On a router's carriage a horizontal shelf stands out from an upright plate and carries a motor drive. Two gussets keep it square; 80 are needed a year.

Datum: the corner where the plate's back meets the shelf's top, in the gusset's middle plane.

- Screws come through the plate at heights 45 and 145 mm, and up through the shelf at 35 and 85 mm from the plate. All are M6 and reach 11.6 mm past the face.
- The drive's weight and the braking of the machine put about 22 N m on each gusset.
- The two faces must hold the shelf at 90 degrees to the plate, as a gear mesh depends on it.
- Room: 165 mm along the shelf, 250 up the plate, 10 to a cover on one side and 13 to an air hose on the other.

Squareness is the real task, so the part is milled: both seats are cut in one set-up, which a laser-cut edge would not match. It is 6061 plate, 12.7 mm thick, which leaves 3.3 mm of metal on each side of an M6 thread and stays within the room at the sides.

The outline is 110 mm along the shelf and 170 up the plate, enough to take in the outer screws at 85 and 145. A sloping edge removes the corner that carries nothing. Both ends keep a width of 25 mm, so the threads, drilled 17 mm deep, stay well inside the metal.

The load is small for this size: 22 N m over the upper screw's height is 22,000 / 145 = 150 N of pull. The shelf's outer screw has the shorter lever and takes the most, 22,000 / 85 = 260 N, which is still little for an M6. The threads are 14 mm deep for the 11.6 mm that the screws reach in.

The model, in FreeCAD:

```python
"""Shelf gusset."""

import FreeCAD as App
import Part
from FreeCAD import Vector

GUSSET_L = 110
GUSSET_H = 170
GUSSET_T = 12.7
GUSSET_TIP = 25
GUSSET_UP, GUSSET_ALONG = (45, 145), (35, 85)
THREADS = {3: (0.5, 2.5, 3.4, 6.5), 4: (0.7, 3.3, 4.5, 8), 5: (0.8, 4.2, 5.5, 10), 6: (1, 5, 6.6, 11), 8: (1.25, 6.8, 9, 15), 10: (1.5, 8.5, 11, 18)}
X = Vector(1, 0, 0)
Z = Vector(0, 0, 1)


def drill(shape, points, way, d, depth):
    """Holes into the face that looks along way; a thread that runs through has its major diameter."""
    return shape.cut([Part.makeCylinder(d / 2, depth, Vector(*point), -way) for point in points])


def tap(shape, points, way, m, depth):
    """Blind threads, drilled three pitches deeper."""
    shape = drill(shape, points, way, m, depth)
    return drill(shape, points, way, THREADS[m][1], depth + 3 * THREADS[m][0])


corners = [(0, 0), (GUSSET_L, 0), (GUSSET_L, GUSSET_TIP), (GUSSET_TIP, GUSSET_H), (0, GUSSET_H)]
profile = Part.makePolygon([Vector(x, -GUSSET_T / 2, z) for x, z in corners + corners[:1]])
part = Part.Face(profile).extrude(Vector(0, GUSSET_T, 0))
part = tap(part, [(0, 0, h) for h in GUSSET_UP], -X, 6, 14)
part = tap(part, [(x, 0, 0) for x in GUSSET_ALONG], -Z, 6, 14)

result = part
Part.show(result)
```
